Three motor leads, each 2.2 mm thick, lie side by side at 2.35 mm pitch along the top of a quadcopter's arm, which is flat and 10 mm wide; on half of the arms its edges have a 0.3 mm chamfer. A cover must keep them down and shield them from grit and stray blade pieces, while leaving them visible for inspection. The straight run between the body and the sleeve at the motor is 65 mm long, and the propeller sweeps 22 mm above the arm. The cover must come off without cutting the leads when an arm is changed. 8,000 a year.

A constant section is all that this run needs, so the cover is sawn from a clear polycarbonate profile, 50 mm a piece. Polycarbonate is tough and lets the leads be seen.

The channel is as wide as the arm, 10 mm, and 4.5 mm high, far below the blades. Walls of 0.8 mm leave 8.4 x 3.7 mm inside. The leads take 6.9 mm of the width, so they lie side by side with about 0.7 mm to spare at each edge. The upper corners are bevelled, so grass slides off.

It stands on two edges of 0.8 mm, held by double-sided tape that can be peeled. On a chamfered arm only 0.5 mm of each edge touches. That is 2 x 0.5 x 50 = 50 mm² of bond, so a hard scrape may tear the cover off.

CAD program (FreeCAD, mm):

```python
"""Lead cover."""

import FreeCAD as App
import Part
from FreeCAD import Vector

STRUT_W = 10
COVER_L = 50
COVER_H = 4.5
COVER_WALL = 0.8


def cover_section():
    """Outer and inner corners of the lead cover's channel, across and up."""
    w, h, t = STRUT_W / 2, COVER_H, COVER_WALL
    half = [(w - t, 0), (w, 0), (w, h - 1.5), (w - 1.5, h)]
    return [*half, *[(-y, z) for y, z in reversed(half)], (t - w, h - 1.8), (1.8 - w, h - t), (w - 1.8, h - t), (w - t, h - 1.8)]


points = [Vector(0, y, z) for y, z in cover_section()]
section = Part.Face(Part.makePolygon([*points, points[0]]))
cover = section.extrude(Vector(COVER_L, 0, 0))

result = cover
Part.show(result)
```
